Two of these, one on each side, keep a drone's moulded spray tank from lifting and shifting; the tank's weight rests on the frame. From the deck's underside and the tank's centre line, the tank offers two M5 inserts 50 mm apart, 16 mm down, with flange faces at 91.5 mm, and the frame two M4 threads above the 2 mm deck, 70 mm apart at 137 mm, centred on the same line; the deck's edge is at 94 mm, and at 120 mm, 25 mm forward of that line on both sides, an aerial nut 11 mm across its corners hangs from the deck. The tank strays by up to 2 %, a rebound lifts it with 173 N in all, and 600 brackets are needed a year, for damp, chemical surroundings.

An angle joins a vertical face to a horizontal one, so I cut 2 mm 5052-H32 sheet and bend it once, at an inner radius of 2 mm.

It goes under the deck. When the tank lifts, the bracket bears on the deck's underside about 4 mm from the flange faces, where its bend ends, so 173 N bends it hardly at all and the M4 screws only hold it in place.

The upper leg is 54.5 mm long and 88 wide. Its M4 slots allow 3 mm either way across the aircraft, so the bracket is brought to the tank and not the tank to the bracket. The lower leg, 25 mm deep, has 9 mm holes for the M5 screws, 2 mm of float all round under large washers.

The aerial's nut needs 11 mm plus the 6 mm of travel, hence a 17 mm hole. There are two, placed evenly about the middle, so one part turned round fits both sides.

CAD program (build123d, mm):

```python
"""Tank bracket. Its origin is the outside corner, between the inserts' flanges and the deck."""

from build123d import *

CLEAR = {2.5: 2.9, 3: 3.4, 4: 4.5, 5: 5.5, 6: 6.6}
FRAME_Z0 = 360
DECK_T = 2
DECK_Z = FRAME_Z0 - DECK_T
BEAM_X0, BEAM_X1 = 126, 148
TRUSS_Y0 = -105
TRUSS_STEP = 35
DECK_SCREW_X = (BEAM_X0 + BEAM_X1) / 2
SUMP_W = 180
TANK_SCREW_Y, TANK_SCREW_Z = (-95, -45), 342
INSERT_FLANGE = 1.5
BRACKET_T = 2
BRACKET_SLOT = 6
FLOAT_HOLE = 9
BRACKET_SCREW_Y = (TRUSS_Y0, TRUSS_Y0 + 2 * TRUSS_STEP)
AERIAL_AT = (120, -95)
ADD = Mode.ADD
CUT = Mode.SUBTRACT
LOW = (Align.CENTER, Align.CENTER, Align.MIN)
ACROSS = Plane.YZ  # u = y, v = z, along +x
FRONT = Plane.XZ  # u = x, v = z, along -y


def outline(points):
    """A sketch through corners (u, v) or (u, v, radius)."""
    with BuildSketch(mode=Mode.PRIVATE) as sketch:
        area = sum(a[0] * b[1] - a[1] * b[0] for a, b in zip(points, [*points[1:], points[0]]))
        Polygon(*[p[:2] for p in points][::1 if area > 0 else -1], align=None)
        for u, v, *radius in points:
            if radius and radius[0]:
                fillet(sketch.vertices().sort_by_distance((u, v, 0))[0], radius[0])
    return sketch.sketch.face()


def prism(shape, w0, w1, on=Plane.XY, mode=ADD):
    """Extrudes an outline or a sketch from w0 to w1 along the plane's normal."""
    face = outline(shape) if isinstance(shape, list) else shape
    extrude(on.offset(w0) * face, w1 - w0, dir=on.z_dir, mode=mode)


def discs(d, w0, w1, at=((0, 0),), on=Plane.XY, mode=ADD):
    with Locations(on.offset(min(w0, w1))), Locations(*at):
        Cylinder(d / 2, abs(w1 - w0), align=LOW, mode=mode)


def holes(d, w0, w1, at=((0, 0),), on=Plane.XY):
    discs(d, w0, w1, at, on, CUT)


BRACKET_Y, BRACKET_W = sum(BRACKET_SCREW_Y) / 2, BRACKET_SCREW_Y[1] - BRACKET_SCREW_Y[0] + 18
BRACKET_X = SUMP_W / 2 + INSERT_FLANGE
BRACKET_REACH, BRACKET_DROP = BEAM_X1 - 2 - BRACKET_X, DECK_Z - TANK_SCREW_Z + 9
BRACKET_TOP_HOLES = [(DECK_SCREW_X - BRACKET_X, y - BRACKET_Y) for y in BRACKET_SCREW_Y]
BRACKET_SIDE_HOLES = [(y - BRACKET_Y, TANK_SCREW_Z - DECK_Z) for y in TANK_SCREW_Y]
AERIAL_WAY_D, AERIAL_WAYS = 17, [(AERIAL_AT[0] - BRACKET_X, side * (AERIAL_AT[1] - BRACKET_Y)) for side in (-1, 1)]

with BuildPart() as bracket:
    t, reach, drop = BRACKET_T, BRACKET_REACH, BRACKET_DROP
    prism([(0, 0, 2 * t), (reach, 0), (reach, -t), (t, -t, t), (t, -drop), (0, -drop)], -BRACKET_W / 2, BRACKET_W / 2, FRONT)
    with BuildSketch(), Locations(*BRACKET_TOP_HOLES):
        SlotCenterToCenter(BRACKET_SLOT, CLEAR[4])
    extrude(amount=-t, mode=CUT)
    holes(AERIAL_WAY_D, -t, 0, AERIAL_WAYS)
    holes(FLOAT_HOLE, 0, t, BRACKET_SIDE_HOLES, ACROSS)

result = bracket.part
```
